A tilting frame turns on stub shafts at its two ends. Design the piece that holds the shaft at one end.

Distances are along the shaft from the outer face of the frame's 10 mm steel end plate. The shaft is 30 mm in diameter, starts at 0 and runs inward through a bearing whose middle is at 50. The bearing's inner ring, 39.7 mm across, begins at 28, and your part must bear against it to locate the frame. The shaft must not turn or creep in your part, and must come out for service.

Radial load is up to 1.8 kN at the bearing, and 0.7 kN presses along the shaft toward it. The frame rolls 15° each way. A cover lies 43 mm above the shaft's axis and the bearing's pad 43 mm below. The bearing's cast foot stands on the pad: it begins at 26 and its top is 26 mm below the axis. We build 120 frames a year, welded and painted.

A 10 mm plate alone would hold a 30 mm shaft poorly against tilting, so a hub runs through it and fills the whole 28 mm to the bearing ring. Its end face then locates the frame with no spacer.

The load acts 36 mm from the hub's middle: 1.8 kN × 36 mm = 65 N m. Spread over 28 mm of bore, the peak pressure is about 19 MPa, low for mild steel.

I turn it from S235, which welds well to the plate. The outside is 48 mm: this covers the bearing ring's face, passes 2 mm above the bearing's foot and leaves a 9 mm wall, enough thread for an M8 set screw that locks the shaft. The screw sits 21 mm along, which leaves 7 mm between its hole and the plate's inner face for the weld. The bore is finished after welding, in line with the hub at the frame's other end.

The model, in build123d:

```python
"""Head hub."""

from build123d import *

ROLL_SHAFT_D = 30
HUB_D, HUB_L, HUB_SCREW = 48, 28, 21
TO_FAR = Rot(-90, 0, 0)


def outline(*corners):
    """A polygon through (x, y) or (x, y, corner radius)."""
    with BuildSketch() as shape:
        Polygon(*[c[:2] for c in corners], align=None)
        for x, y, r in (c for c in corners if len(c) == 3):
            fillet(shape.vertices().sort_by_distance((x, y, 0))[0], r)
    return shape.sketch if shape.faces()[0].normal_at().Z > 0 else Sketch() + -shape.faces()[0]


def turned(*profile):
    """A round piece about z from its half section (radius, z) or (radius, z, corner radius)."""
    with BuildPart() as piece:
        with BuildSketch(Plane.XZ):
            add(outline(*profile))
        revolve(axis=Axis.Z)
    return piece.part


length = HUB_L
bore_end = [(ROLL_SHAFT_D / 2 + 0.5, HUB_L), (ROLL_SHAFT_D / 2, HUB_L - 0.5)]

r, out = ROLL_SHAFT_D / 2, HUB_D / 2
with BuildPart() as piece:
    add(turned((r, 0.5), (r + 0.5, 0), (out - 0.5, 0), (out, 0.5), (out, length - 1), (out - 1, length), *bore_end))
    with Locations(Pos(0, out, HUB_SCREW) * TO_FAR):
        Hole(4, out - r + 1)

result = piece.part
```
